We need the short upright that lifts a cart's rear wheel mounting above its frame, one on each side, 80 a year.

Take the rear end of the frame leg as y = 0, with y positive to the rear, and the leg's top face as z = 0. The leg is a stainless steel 304 tube, 30 mm wide with a 2 mm wall, and runs forward from y = 0; its rearmost 2 mm are a welded cap that closes it. Above lies a flat arm of the same steel, 60 mm wide. Its underside is at z = 76, and it reaches from y = -67 to y = 170. A 6 mm brace under the arm lands on the upright's rear face, which must be flush with y = 0.

The trailing wheel pushes up at y = 155. Its worst load is 870 N: half of the 95 kg cart and of 800 N on the push bar, if the rear wheels carry everything. The cart lives in a cleanroom and is wiped down.

The wheel load bends this upright far more than it stretches it, so I want depth in the fore-and-aft direction and no more width than the leg's 30 mm.

A 60 x 30 x 2 tube in stainless steel 304, standing with its 60 mm side along the leg, does that. Its middle lies 185 mm from the wheel, so it takes 870 N x 0.185 m = 161 N m. With a section modulus of 5,300 mm³ that is about 30 MPa, far below the steel's yield of some 205 MPa.

The tube is sawn square to 76 mm and TIG welded all round to leg and arm. That closes it at both ends, so one side wall has a 4 mm hole to let the gas out during welding. The hole sits halfway along the 60 mm side, where bending stress is nil. Left open, it would be more than a cleanroom can accept: wiping fluid and dirt would collect in the tube and come out again. So once the frame is welded, painted and dry inside, the 4 mm hole is filled flush with epoxy, as a paste that doesn't run into the tube.

The model, in build123d:

```python
"""Riser.

Its origin lies in the middle of its lower end, on the leg's top face and 30 mm ahead of the leg's rear end.
FRAME_TOP and ARM_Z are heights from the floor.
"""

from build123d import *

RIGHT = (1, 0, 0)
STANDING = (Align.CENTER, Align.CENTER, Align.MIN)
TUBE_W, TUBE_H, TUBE_WALL, TUBE_R = 30, 60, 2, 2
FRAME_TOP = 90
ARM_Z = 166
VENT = 4  # lets the gas out of closed tubes while they are welded; filled flush with epoxy paste after painting


def along(points, way, start=0):
    return Locations(*[Plane(Vector(p) + Vector(way) * start, z_dir=way) for p in points])


def boss(points, way, d, length, start=0, mode=Mode.ADD):
    with along(points, way, start):
        Cylinder(d / 2, length, align=STANDING, mode=mode)


def drilled(points, way, d, depth, start=0):
    boss(points, way, d, depth, start, Mode.SUBTRACT)


def tube_section(plane, w, h):
    with BuildSketch(plane) as section:
        RectangleRounded(w, h, TUBE_R)
        Rectangle(w - 2 * TUBE_WALL, h - 2 * TUBE_WALL, mode=Mode.SUBTRACT)
    return section.sketch


height = ARM_Z - FRAME_TOP

with BuildPart() as tube:
    extrude(tube_section(Plane.XY, TUBE_W, TUBE_H), height)
    drilled([(-TUBE_W / 2, 0, height / 2)], RIGHT, VENT, TUBE_WALL)

result = tube.part
```
